Design the blade of a closed centrifugal impeller. Six blades stand between two flat discs, each 88 mm across and 0.8 mm thick, and the pump has three such impellers on one shaft. They turn at 3,440 rpm, clockwise from above. Liquid enters through a 34.4 mm eye in the lower disc.

The pump delivers 60 L/min, and chips up to 3 mm have to get through. With the outlet pipe open, the three impellers together mustn't overload a 750 W motor.

Both discs have two slots for each blade, 3.1 × 1.0 mm, with the long side along the blade. Seen from above, with the shaft axis as origin, they are centred at (24.7, -29.5) and (0.2, -25.0) mm. One blade's share of the motor torque is 2.05 / 18 = 0.11 N·m. The liquid is water-based emulsion at up to 60 °C. Yearly need: 108,000.

At 108,000 a year, I stamp the blade from 0.8 mm stainless 304 strip and curve it in one direction only. It has a single radius, 30 mm on the hollow side, over 97°.

Its height of 3.5 mm sets the narrowest way through the impeller, so a 3 mm chip passes with 0.5 mm to spare.

The blade leans back, at about 30° to the circumference at the eye and 18.5° at the rim. The flat rim angle limits the power: as flow rises, the liquid leaves with less swirl. The ideal power of three impellers peaks near 3 × 2.0 kg/s × 15.9 m/s × 6.7 m/s = 640 W, at about 120 L/min. A steeper rim would raise that peak towards the motor's limit.

Each long edge has two tabs, 3 mm wide and 0.8 mm high, at a quarter and three quarters of the length. Two tabs fix both place and angle, and they end flush with the outer faces of the discs, ready for welding.

The part in build123d (millimetres):

```python
"""Impeller vane.

The origin is the centre of the blade's curve, level with the upper face of the lower disc, not the shaft axis.
To bring the tabs to the slots, turn the blade 52 degrees clockwise from above, then move it 17.5 mm along +X.
"""

from math import degrees
from build123d import *

SHEET = 0.8
BLADE_H = 3.5
BLADE_ARC = (30, 17.5, 149, 97)
TAB_W, TABS = 3, (0.25, 0.75)  # tabs that locate a vane, and their places along it


def curved_strip(radius, sweep, thickness, height):
    """A strip bent about Z, clockwise from +X; radius is that of its hollow side."""
    with BuildPart() as strip:
        with BuildSketch(Plane.XZ):
            with Locations((radius, 0)):
                Rectangle(thickness, height, align=Align.MIN)
        revolve(axis=-Axis.Z, revolution_arc=sweep)
    return strip.part


arc = BLADE_ARC
height = BLADE_H
edges = 2

tab = degrees(TAB_W / (arc[0] + SHEET / 2))
with BuildPart() as vane:
    add(curved_strip(arc[0], arc[3], SHEET, height))
    with Locations(*[Pos(0, 0, -SHEET) * Rot(0, 0, tab / 2 - along * arc[3]) for along in TABS]):
        add(curved_strip(arc[0], tab, SHEET, height + edges * SHEET))

result = vane.part
```
